- Cushion between a quadcopter's deck and its strapped-on battery, which must neither slip nor rub on screw heads.
- The battery weighs up to 0.8 kg. Straps 20 mm wide pull it down at y -53 and 16.5 mm, measured from the craft's centre with the nose toward -y.
- The deck is flat and 56 mm wide, with windows up to 30 mm wide along its middle, four of them, 94 mm long in all.
- Screw heads, 5.7 mm across and 1.65 mm high, stand on it at x ±24, y -92, -34, 34 and 109. A key must reach them with the cushion in place.
- A battery socket begins at y 69.9.
- Outdoor use, some damp. 2,000 a year.

Grip and height over the screw heads are what this piece gives. It is 4 mm of closed-cell sponge rubber, which doesn't soak up water and leaves 2.35 mm above the heads to be squeezed. The battery's own weight presses with only 7.8 N. Of the pad's 45 x 144 mm, about 3,600 mm² rest on the deck once windows and notches are taken off, so that is about 2.2 kPa; the straps add the rest.

It is 45 mm wide, so it bears on the deck on both sides of the 30 mm windows. It runs from y -86 to 58, under both straps, and ends 12 mm before the socket to leave room for fingers and plug.

Only the four middle screws come in its way. There the edge has notches 3 mm deep that widen outward and stay 1.65 mm clear of the heads, so the deck can be unscrewed with the pad left on.

Self-adhesive sheet, die-cut in one stroke, suits a flat outline like this. The corners are rounded by 6 mm so that they don't peel.

The part in CadQuery (millimetres):

```python
"""Battery pad."""

import cadquery as cq

SIDES = (-1, 1)
PAD_T = 4
ARM_POST_Y = 34
PAD_EDGE, PAD_FRONT, PAD_BACK, PAD_NOTCH = 22.5, -86, 58, 19.5
PAD_SIDE = [(PAD_EDGE, PAD_FRONT), *[(x, e * ARM_POST_Y + y) for e in SIDES for x, y in ((PAD_EDGE, -6), (PAD_NOTCH, -3), (PAD_NOTCH, 3), (PAD_EDGE, 6))], (PAD_EDGE, PAD_BACK)]


def both_sides(half):
    return [*half, *[(-x, y) for x, y in reversed(half)]]


pad = (
    cq.Workplane("XY")
    .polyline(both_sides(PAD_SIDE))
    .close()
    .extrude(PAD_T)
    .edges("|Z")
    .edges("not(<Y or >Y)")
    .fillet(2)
    .edges("|Z")
    .edges("<Y or >Y")
    .fillet(6)
)

result = pad
```
